Our vacuum pump has a loose guard screen in its upward-facing inlet, and we need something to keep it down. The screen weighs only about 30 g, and air let in at the pump's foot after a stop flows up through it.

The screen is 152.6 mm across and lies on a ledge in a 153 mm bore. Directly above it the bore has a groove 154.5 mm across and 1.5 mm high. The inlet's centring ring comes down to 3.9 mm above the groove, and the retainer must stay below it.

Customers take the screen out once a year, from above, with ordinary pliers. Nothing may shed particles or fall into the rotor underneath, and as little of the opening as possible should be covered. Conditions are high vacuum and baking at 100 °C. Build rate is 300 pumps a year, each with one retainer.

About 17 Pa is enough to lift the screen (0.3 N over 0.018 m²), so gravity alone will not hold it when air is let in. An open ring of round wire in the groove does, and covers little more than the edge of the inlet.

It is bent from 1.5 mm stainless spring wire, type 301, which needs no coating in vacuum and springs back after each removal. The wire fills the groove's height. In the groove the hoop is 153 mm on the wire's centre line, so half its thickness lies in the groove and half stands out over the screen. It overlaps the screen's edge by 0.55 mm, or 0.35 mm if the screen sits fully to one side.

The ring is bent larger than that, to 157 mm on the centre line, so that it springs out into the groove and grips there. A ring bent to the groove's own 154.5 mm across would have nothing to press it outward, and one bent slightly small would lie loose and could slip out. The model shows the ring free, as it is bent.

To go in through the 153 mm bore, the ring must shrink by 5.5 mm from its free 158.5 mm outside diameter, which closes its gap by 17 mm. To come out of the groove it must shrink by 1.5 mm, which closes the gap by 4.7 mm. The free hoop spans 331 degrees and leaves about 28 mm between its ends; in the groove it spans 340 degrees and leaves about 16 mm. Both ends turn inward on a 3 mm radius and run 5 mm straight, for the pliers. They lie flat in the hoop's plane, clear of the centring ring.

The model, in CadQuery:

```python
"""Screen ring. Both ends turn inward for pliers"""

import math

import cadquery as cq

ISO_RECESS = 153
WIRE_D = 1.5
WIRE_RING_D = 157  # free; the groove squeezes it to ISO_RECESS
WIRE_ARC = 340 * ISO_RECESS / WIRE_RING_D  # 340 degrees in the groove
EAR_R = 3
EAR_L = 5

ring_r = WIRE_RING_D / 2
bend_r = ring_r - EAR_R  # where the bend meets the straight ear
tip_r = bend_r - EAR_L


def at_end(radial, along):
    """Point at the far end of the hoop, by distance out and distance past the end"""
    a = math.radians(WIRE_ARC)
    return (
        radial * math.cos(a) - along * math.sin(a),
        radial * math.sin(a) + along * math.cos(a),
    )


middle = math.radians(WIRE_ARC / 2)

path = (
    cq.Workplane("XY")
    .moveTo(tip_r, -EAR_R)
    .lineTo(bend_r, -EAR_R)
    .tangentArcPoint((ring_r, 0), relative=False)
    .threePointArc(
        (ring_r * math.cos(middle), ring_r * math.sin(middle)), at_end(ring_r, 0)
    )
    .tangentArcPoint(at_end(bend_r, EAR_R), relative=False)
    .lineTo(*at_end(tip_r, EAR_R))
    .wire()
)

result = (
    cq.Workplane("YZ", origin=(tip_r, -EAR_R, 0)).circle(WIRE_D / 2).sweep(path)
)
```
